This is the underside of a survey drone's left wing panel, 60 a year, bonded to ribs, stringers and strips along both edges. From the root's leading edge, x runs outboard and y aft: the panel is 1,515 mm long, its chord falls from 345 to 235 mm with a straight leading edge, and the section is NACA 4414, split at the chord line. Four 17 mm boom fittings pass through at x 500 and 550, y 90 and 260, and two 12 mm power plugs at x 525, y 120 and 160. An aileron fills the trailing edge from x 990 to 1,490, its hinge line 55 mm ahead of the edge. Its servo, reached from below, needs an opening of about 45 x 60 mm around x 1,246, y 130. Air load reaches 1.1 kPa between -10 and +40 °C. The skin's bonds are cured at 50 °C.

A skin this long and thin must be light, smooth and tough enough for grass and van floors. Polycarbonate sheet forms well over a single tool and doesn't shatter. At this volume one forming tool and a router are affordable where an injection mould isn't.

Mass sets the thickness. At 0.8 mm the skin's 0.44 m² weighs about 0.42 kg before cutting, and another 0.2 mm would add 0.1 kg. The ribs and stringers give it its stiffness. Polycarbonate grows more with heat than the carbon spar and spruce stringers that hold it, so a skin bonded at 20 °C would ripple at 40 °C. Bonded at 50 °C, it stays in tension and smooth, at about 65e-6 x 60 x 2,400 = 9.4 MPa at -10 °C. It ends 0.075 mm short of the chord plane, its half of the 0.15 mm bond with the upper skin.

The openings are routed after forming. The boom fittings get 18 mm holes and the plugs 14 mm, so that small errors of forming don't decide where the boom sits. The aileron's cut-out starts 0.5 mm ahead of the hinge line, with 2 mm corners from the cutter. The servo window is 46 x 62 mm with 5 mm corners.

The model, in CadQuery:

```python
"""Left lower wing skin."""

import math
import cadquery as cq

GLUE = 0.1  # bond line
LENGTH, ROOT, TIP, SWEEP = 1515, 345, 235, 0
THICK, CAMBER = 0.14, 0.04  # NACA 4414
FLAP_FROM, FLAP_TO = 990, 1490
ROOT_X, WING_Y, WING_Z, INCIDENCE = 110, -128, 404, 1.5
EDGE, SKIN = 1.3, 0.8
SKIN_BOND = 0.15
DUCT_Y = (120, 160)
FLAP = 55
ROUTER_R = 2  # inside corners of the skins
SERVO_WINDOW, SERVO_WINDOW_AT = (46, 62), (11, -69)  # a servo slides out of its rib and leaves through it
BOOM_X = 635
BOOM_Z = 370
CLAMP_Y = (-38, 132)
CLAMP_PITCH = 50
CLAMP_TOP = 20
PILLAR_BOSS = 17
FEED_NOSE = 12
WING_AT = cq.Location((ROOT_X, WING_Y, WING_Z), (1, 0, 0), -INCIDENCE)
HARDPOINT_X = BOOM_X - ROOT_X
CUT_DEPTH = 60


def lines(*points):
    return [cq.Edge.makeLine(cq.Vector(a), cq.Vector(b)) for a, b in zip(points, points[1:])]


def chord(x):
    """Leading edge and chord at x."""
    return SWEEP * x / LENGTH, ROOT + (TIP - ROOT) * x / LENGTH


def ordinate(s, length):
    """Height of the lower surface at the share s of a chord, by the NACA four-digit rule."""
    half = 5 * THICK * (0.2969 * math.sqrt(s) - 0.126 * s - 0.3516 * s ** 2 + 0.2843 * s ** 3 - 0.1036 * s ** 4)
    camber = CAMBER * ((0.8 * s - s * s) / 0.16 if s < 0.4 else (0.2 + 0.8 * s - s * s) / 0.36)
    return (camber - half) * length - EDGE * s


def foil_side(x, wall=0, count=16):
    """The lower surface at x from the leading edge to the edge strip, wall inside the skin."""
    nose, length = chord(x)
    end = 1 - SKIN / length
    points = [cq.Vector(x, nose + wall, 0)]
    for k in range(1, count + 1):
        s = end * (k / count) ** 2
        z = ordinate(s, length)
        tilt = math.atan((ordinate(s * 1.001, length) - z) / (s * 0.001 * length))
        points.append(cq.Vector(x, nose + s * length - wall * math.sin(tilt), z + wall * math.cos(tilt)))
    tangents = [cq.Vector(0, 0, points[1].z), points[-1] - points[-2]]
    return cq.Edge.makeSpline(points, tangents, parameters=list(range(len(points))), scale=False)


def section(x):
    """Outline of the skin at x."""
    nose, length = chord(x)
    outer, inner = foil_side(x), foil_side(x, SKIN)
    a, b = outer.endPoint(), inner.endPoint()
    edge_strip = lines(a, (x, nose + length, b.z), (x, nose + length, 0), (x, b.y, 0), b)
    nose_strip = lines(inner.startPoint(), outer.startPoint())
    return cq.Wire.assembleEdges([outer, *edge_strip, inner, *nose_strip])


def hinge_plane():
    """The middle of the flap's hinge line seen from above, X along that line."""
    x = (FLAP_FROM + FLAP_TO) / 2
    skew = math.atan((SWEEP + TIP - ROOT) / LENGTH)
    y = sum(chord(x)) - FLAP / math.cos(skew)
    return cq.Plane(origin=(x, y, 0), xDir=(math.cos(skew), math.sin(skew), 0), normal=(0, 0, 1))


def pillar_spots():
    """Places of the hardpoint's bosses in the wing's frame."""
    spots = []
    for y in CLAMP_Y:
        for side in (1, -1):
            place = cq.Location((BOOM_X + side * CLAMP_PITCH / 2, y, BOOM_Z + CLAMP_TOP))
            spots.append((WING_AT.inverse * place).toTuple()[0][:2])
    return spots


def make_left_lower_wing_skin():
    """The lower half shell of the wing; the halves meet in the chord plane, on the nose strip and the edge strip."""
    ends = [section(x) for x in (0, LENGTH - GLUE)]
    shell = cq.Workplane(obj=cq.Solid.makeLoft(ends, True))
    shell = shell.cut(cq.Workplane("XY").box(3 * LENGTH, 3 * ROOT, SKIN_BOND))

    flap = (
        cq.Workplane(hinge_plane())
        .center(0, (FLAP + 15) / 2 - 0.5)
        .box(FLAP_TO - FLAP_FROM, FLAP + 15, CUT_DEPTH)
        .edges("|Z")
        .fillet(ROUTER_R)
    )
    servo_window = (
        cq.Workplane(hinge_plane())
        .center(*SERVO_WINDOW_AT)
        .box(*SERVO_WINDOW, CUT_DEPTH)
        .edges("|Z")
        .fillet(5)
    )
    # the hardpoint's bosses and the feed plugs
    pillars = cq.Workplane("XY").pushPoints(pillar_spots()).circle((PILLAR_BOSS + 1) / 2).extrude(-CUT_DEPTH)
    feeds = (
        cq.Workplane("XY")
        .pushPoints([(HARDPOINT_X, y) for y in DUCT_Y])
        .circle((FEED_NOSE + 2) / 2)
        .extrude(-CUT_DEPTH)
    )
    return shell.cut(flap).cut(servo_window).cut(pillars).cut(feeds)


result = make_left_lower_wing_skin()
```
